- Anchors one corner of a steel deck to the cabinet of a tabletop wafer coater.
- Datum: the point where the inner faces of two upright panels meet the deck's underside. Both panels are 8 mm polypropylene.
- An M5 countersunk deck screw comes down 5 from each panel face and reaches 12 below the deck's underside. It is undone when the machine is repaired.
- The deck rests on the panels' upper edges, so the block only holds it down. Worst case: someone picks up the 20 kg machine by its lid, whose hinge stands beside one rear corner and loads it with less than 20 × 9.81 = 196 N.
- The electrics hang from the deck and are lowered past the block. In one rear corner their sheet metal comes within 21.5 of the rear panel's inner face.
- Solvent vapour, 18 to 30 °C.
- Four per machine, 600 a year.

An 8 mm panel edge is too thin to take an M5 screw that stands 5 inside it, so a block in the corner provides the material. I saw it from PP, which welds to both panels, and drill one hole.

- **Section 18 × 18:** it leaves 10 of PP on the hole's free sides and stays 3.5 clear of the electrics as they are lowered.
- **Thin sides:** toward the panels only 2 remains beside the hole. The insert is therefore pressed in after welding, when the panels back those walls.
- **Height 30:** two upright seams of 30 share the pull: 196 / 60 = 3.3 N per mm of seam.
- **Hole 6 × 16:** it takes a brass M5 insert 10 long, because the screw is undone for repairs. The insert shears the PP with 196 / (π × 6 × 10) = 1.0 N/mm², which is little. The screw's tip has 4 of free depth.

The same block, turned, serves all four corners.

The part in CadQuery (millimetres):

```python
"""Corner block. The origin is on the hole's axis at the deck's underside, 5 from each panel; the panels lie toward -X and -Y."""

import cadquery as cq

INSERT_HOLE = {4: 5, 5: 6, 8: 9}

WALL = 8
BLOCK, BLOCK_H, BLOCK_HOLE_L, DECK_SCREW_IN = 18, 30, 16, 13

inset = DECK_SCREW_IN - WALL

result = (
    cq.Workplane("XY", origin=(-inset, -inset, -BLOCK_H))
    .box(BLOCK, BLOCK, BLOCK_H, centered=False)
    .faces(">Z")
    .workplane(origin=(0, 0, 0))
    .hole(INSERT_HOLE[5], BLOCK_HOLE_L)
)
```
